A robot's equipment tub swings down from its lid for service, lowered by a damper. Each end of the damper has a ball stud that screws through a 2 mm aluminium wall. The wall is too thin to hold it, so something behind it must.

- Stud: M5, reaching 10 mm in from the wall's outer face. The ball's centre is 10 mm outside that face.
- Pull: up to 180 N, along the wall.
- Upper place: a flange lies 5.8 mm below the stud's axis and a plate 5.8 mm above it.
- Lower place: a post stands 15 mm to one side of the axis.
- Both places have 20 mm of depth.
- No water may come in along the thread.
- The same piece should serve both places: 300 a year.

The upper place allows 11.6 mm of height and the lower one 15 mm to the side. A bar 10 mm high and 25 mm long, with its thread in the middle, fits both.

After the wall, 8 mm of the stud is left to hold. The thread is 9.5 mm deep and its core hole ends at 11.9 mm. In a bar 15 mm deep, 3 mm of metal stays closed behind it, so water can't pass along the thread.

The bar is bonded to the wall, which keeps it in place while the stud is out. Its face has some 225 mm² of bond, so 180 N means 0.8 MPa of shear. But the damper pulls at the ball, 12 mm from the bond. That makes up to 2.2 N m, which tips the bar across its 10 mm of height and would peel the bond's edge with some 5 MPa more. The bond shouldn't carry this alone, so the stud must be tight before the tub hangs on the damper. At 3 N m it clamps the wall between its 8 mm collar and the bar with about 3 kN, and 1.2 kN is enough to keep the collar from lifting.

Sawn flat bar of 6063-T6 with one tapped hole is enough; a jig sets the hole.

The part in CadQuery (millimetres):

```python
"""Stay bar. Bonded behind a ball stud of the damper.

Origin: the thread's mouth, on the wall's inner face. x runs along the wall, y is the height, and z points out through the wall
"""

import cadquery as cq

PITCH = {2: 0.4, 3: 0.5, 4: 0.7, 5: 0.8, 6: 1, 8: 1.25}
STAY_BAR = (25, 10, 15)


def tapped(part, d, depth):
    """A blind thread with its deeper core hole, in the middle of the top face."""
    return (
        part
        .faces(">Z").workplane(origin=(0, 0, 0)).hole(d, depth)
        .faces(">Z").workplane(origin=(0, 0, 0)).hole(round(d - PITCH[d], 1), depth + 3 * PITCH[d])
    )


STAY_THREAD = 9.5

bar = cq.Workplane("XY").rect(STAY_BAR[0], STAY_BAR[1]).extrude(-STAY_BAR[2])
bar = tapped(bar, 5, STAY_THREAD)

result = bar
```
